- This shaft carries one wheel of a small rover, and the slipping clutch that drives it.
- Distances in mm from one point on the axis, outward positive.
- Inner bush, 4 bore: -15.8 to -11.8.
- M6x0.5 nut, 2 thick, from -11.1; then three disc springs of 6.2 bore, and a 0.8 plate at -7.1 that must turn with the shaft.
- Gear with a taper bore: 8.3 at -6.3, opening outward at 8 degrees a side, 6 wide.
- A thrust washer, 14 outside, begins at 0.7 and takes the shaft's outward push.
- Outer bush, 8 bore: 1.2 to 9.2. Rubber lip seal: 9.6 to 12.6.
- Clamp coupler, 8 bore: 13.2 to 19.7. Wheel sleeve, 8 bore, to 44.2, kept on by an M4 screw and washer with 0.15 play.
- All goes in through a 15 bore.
- Fall: 1,200 N across, at 46.2. Grit outside. Four a year.

The fall decides this part. The load stands 41 mm beyond the middle of the outer bush, so the 7.96 mm journal sees 49 N m and 990 MPa. Stainless 420, hardened to 48 HRC, bears about 1,300 and resists rust. I turn it, harden it, then grind whatever runs, rubs or meets the seal.

From the bush outward the journal has no step, groove or key, because each would raise that stress. The inner end narrows to 3.97 mm for its bush, where 2,590 N acts 2.2 mm from the shoulder: 930 MPa, with a 0.3 mm fillet.

The cone is part of the shaft, and a short flat at its small end keys the clutch plate. The collar is 12 mm across, so it passes the 15 mm bore.

The outer end tapers at 20 degrees over 2.2 mm, so the seal's lip slides on without meeting an edge. The M4 thread is in that end.

CAD program (build123d, mm):

```python
"""Wheel shaft. Hardened to 48 HRC, where it bears 1300 MPa. 1200 N on the wheel, a fall of 0.2 to 0.5 m on that wheel alone, is 990 MPa in the journal and 930 or less
in cone, thread and pilot; it is 60 MPa on the outer bush and 160 on the inner, which bear 250. z = 0 is where the cone meets the collar."""

import math
from build123d import *

DISC_X = 107
ADAPTER_T = 5
BOSS_FLOOR = 7
ADAPTER_X = DISC_X - ADAPTER_T
M4 = (4, 3.3)
LEAD_IN = 0.3
MOTOR_X = 53
GEAR_X, GEAR_W, CONE_D, CONE_ANGLE, CONE_SPARE, CLUTCH_FLAT = 58.5, 6, 8.3, 8, 0.3, 3.5
PLATE_KEY = 0.6
CLUTCH_D = 6
PILOT_D, PILOT_L, PILOT_PLAY, COLLAR_D, COLLAR_T, JOURNAL_D, JOURNAL_PLAY, SHAFT_ROOT = 4, 4.7, 0.03, 12, 0.6, 8, 0.04, 0.3
SEAL_LEAD_L, SEAL_LEAD_ANGLE = 2.2, 20  # ISO 6194 lead-in, the only edge that the seal's lip passes
WHEEL_PLAY = 0.15
COLLAR_X = GEAR_X + GEAR_W + CONE_SPARE
THREAD_X = MOTOR_X + 0.2
SHAFT_END = ADAPTER_X + BOSS_FLOOR + WHEEL_PLAY  # its washer stops the wheel outward
M4_THREAD = 8.5
M4_DRILL = 10
UP = (Align.CENTER, Align.CENTER, Align.MIN)
DOWN = (Align.CENTER, Align.CENTER, Align.MAX)
CUT = Mode.SUBTRACT


def block(xs, ys, zs, mode=Mode.ADD):
    with Locations(tuple(sum(span) / 2 for span in (xs, ys, zs))):
        Box(*(abs(b - a) for a, b in (xs, ys, zs)), mode=mode)


def bore(d, depth):
    Cylinder(d / 2, depth, align=DOWN, mode=CUT)


def drilled(d, depth):
    bore(d, depth)
    with Locations(Location((0, 0, -depth), (180, 0, 0))):
        Cone(d / 2, 0, 0.18 * d, align=UP, mode=CUT)


def tapped(d, core, thread, depth):
    bore(d, thread)
    drilled(core, depth)


def circles(part, d, z):
    """The round edges of that diameter at that height."""
    return [e for e in part.edges().filter_by(GeomType.CIRCLE) if abs(2 * e.radius - d) < 1e-3 and abs(e.arc_center.Z - z) < 1e-3]


def cone_d(x):
    """The clutch's cone at that place on the axle."""
    return CONE_D + 2 * (x - GEAR_X) * math.tan(math.radians(CONE_ANGLE))


SHAFT_START = THREAD_X - PILOT_L
CONE_X = GEAR_X - PLATE_KEY
FLAT_END = GEAR_X + CONE_SPARE
SEAL_LEAD = SEAL_LEAD_L * math.tan(math.radians(SEAL_LEAD_ANGLE))

start, thread_from, cone_from, flat_to, end = (x - COLLAR_X for x in (SHAFT_START, THREAD_X, CONE_X, FLAT_END, SHAFT_END))
pilot, journal = PILOT_D - PILOT_PLAY, JOURNAL_D - JOURNAL_PLAY
with BuildPart() as shaft:
    for d, low, high in ((pilot, start, thread_from), (CLUTCH_D, thread_from, cone_from), (COLLAR_D, 0, COLLAR_T), (journal, COLLAR_T, end - SEAL_LEAD_L)):
        with Locations((0, 0, low)):
            Cylinder(d / 2, high - low, align=UP)
    Cone(cone_d(CONE_X) / 2, cone_d(COLLAR_X) / 2, -cone_from, align=DOWN)
    with Locations((0, 0, end)):
        Cone(journal / 2, journal / 2 - SEAL_LEAD, SEAL_LEAD_L, align=DOWN)
    fillet(circles(shaft, pilot, thread_from) + circles(shaft, CLUTCH_D, cone_from) + circles(shaft, journal, COLLAR_T), SHAFT_ROOT)
    chamfer(circles(shaft, pilot, start) + circles(shaft, CLUTCH_D, thread_from), LEAD_IN)
    block((CLUTCH_FLAT, COLLAR_D), (-COLLAR_D, COLLAR_D), (cone_from, flat_to), CUT)
    with Locations((0, 0, end)):
        tapped(*M4, M4_THREAD, M4_DRILL)

result = shaft.part
```
